In a massage head, six radio-frequency electrodes sit in a round plastic carrier. This part hangs the carrier from the clear window in the head's floor, and it is in full view. Datum: the window's underside, z up.

- Window: a Ø27.1 recess, 2 deep. Three M3x16 screws on Ø19, the first at 0°, come down through it and reach 7.5 mm past the recess's floor. Lamps shine through the window; leave it free outside Ø30.
- Carrier: its top face is at z -21, Ø73. A Ø68.9 rim stands 6 up from it. Three Ø2 x 4 pins, at 30, 150 and 270° and 3 above the face, go through into the rim. Both joints are bonded.
- Inside, screw heads stand 4.3 above the carrier, out to radius 29.
- Wires need Ø11 through the middle.

One electrode, 26 off the axis, may take all of 150 N. Washed with disinfectant many times a day. 300 a year.

It is touched, washed and looked at, so I choose stainless 304, turned, tapped in a jig and polished. Plating could chip near the skin. The plastic on both sides insulates the metal.

A slim neck of Ø27 enters the window's recess by 2 mm, which centres it and leaves the lamps free. From there the dome slopes out to Ø72, with rounded corners that wipe clean.

150 N at 26 mm makes 3.9 N m. The worst M3 then pulls 4 x 3.9 / (3 x 0.019) = 274 N, which is little for steel. The threads run through the 11 mm thick centre, round an 11.5 mm hole for the wires.

Inside, the dome is hollowed to a cone, which saves weight at the arm's end and clears the screw heads by over 3 mm. About 3 to 4.5 mm of metal is left in the slope.

The lower edge is a 1.5 mm wall round the carrier's rim, with a bore of Ø69 for the bond and three reamed holes that grip the pins.

The model, in FreeCAD:

```python
"""Contact dome. The window's underside, the brief's datum, lies at z = HEAD_Z = -211 here; z is up."""

import math
import FreeCAD as App
import Part
from FreeCAD import Vector

DOWEL_FIT = 0.03  # holes are reamed so much under an m6 dowel to grip it, and over to slide on it


def outline(points):
    """A face through corners (a, b), (a, b, chamfer) or (a, b, 0, radius)."""
    spots, legs = [Vector(p[0], 0, p[1]) for p in points], []
    for k, (p, here) in enumerate(zip(points, spots)):
        back, on = (spots[k - 1] - here).normalize(), (spots[(k + 1) % len(spots)] - here).normalize()
        half = back.getAngle(on) / 2
        cut = p[3] / math.tan(half) if len(p) > 3 else p[2] if len(p) > 2 else 0
        crown = [here + (back + on).normalize() * (p[3] / math.sin(half) - p[3])] if len(p) > 3 else []
        legs.append([here + back * cut, *crown, here + on * cut])
    edges = []
    for leg, after in zip(legs, legs[1:] + legs[:1]):
        if len(leg) == 3:
            edges.append(Part.Arc(*leg).toShape())
        elif (leg[0] - leg[1]).Length > 1e-6:
            edges.append(Part.makeLine(leg[0], leg[1]))
        edges.append(Part.makeLine(leg[-1], after[0]))
    return Part.Face(Part.Wire(edges))


def turned(points):
    """Revolves a half section of (radius, z) corners about Z."""
    return outline(points).revolve(Vector(0, 0, 0), Vector(0, 0, 1), 360)


def circle(pcd, count, start=0.0):
    return [(pcd / 2 * math.cos(a), pcd / 2 * math.sin(a)) for k in range(count) for a in [math.radians(start + 360 * k / count)]]


HEAD_Z = -211
HEAD_WAY = 11.5
DOME_D = 72
DOME_NECK = 27
DOME_Z = -232
DOME_PCD = 19
DOME_WALL = 1.5
DOME_PILOT = 2
DOME_SCREW = 3
CARRIER_RIM = (2.5, 6)
DOME_SCREWS = circle(DOME_PCD, 3)
CARRIER_PIN, CARRIER_PIN_Z = (2, 4), DOME_Z + CARRIER_RIM[1] / 2  # three pins back the bond between carrier and dome


def dome_section():
    r, neck, top = DOME_D / 2, DOME_NECK / 2, HEAD_Z + DOME_PILOT
    return [(HEAD_WAY / 2, top, 0.5), (HEAD_WAY / 2, HEAD_Z - 9, 0.5), (neck + 1, HEAD_Z - 9), (r - DOME_WALL, DOME_Z + CARRIER_RIM[1] + 0.5), (r - DOME_WALL, DOME_Z, 0.3), (r, DOME_Z, 0.3),
            (r, DOME_Z + 9.5, 0, 4), (neck, HEAD_Z - 4, 0, 3), (neck, top, 0.3)]


holes = []
for x, y in DOME_SCREWS:
    holes.append(Part.makeCylinder(DOME_SCREW / 2, 9 + DOME_PILOT + 2, Vector(x, y, HEAD_Z - 10)))
for x, y in circle(DOME_D, 3, 30):
    out = Vector(x, y, 0).normalize()
    holes.append(Part.makeCylinder((CARRIER_PIN[0] - DOWEL_FIT) / 2, DOME_WALL + 1.5, Vector(x, y, CARRIER_PIN_Z) + out, out * -1))

dome = turned(dome_section()).cut(holes)

result = dome
Part.show(result)
```
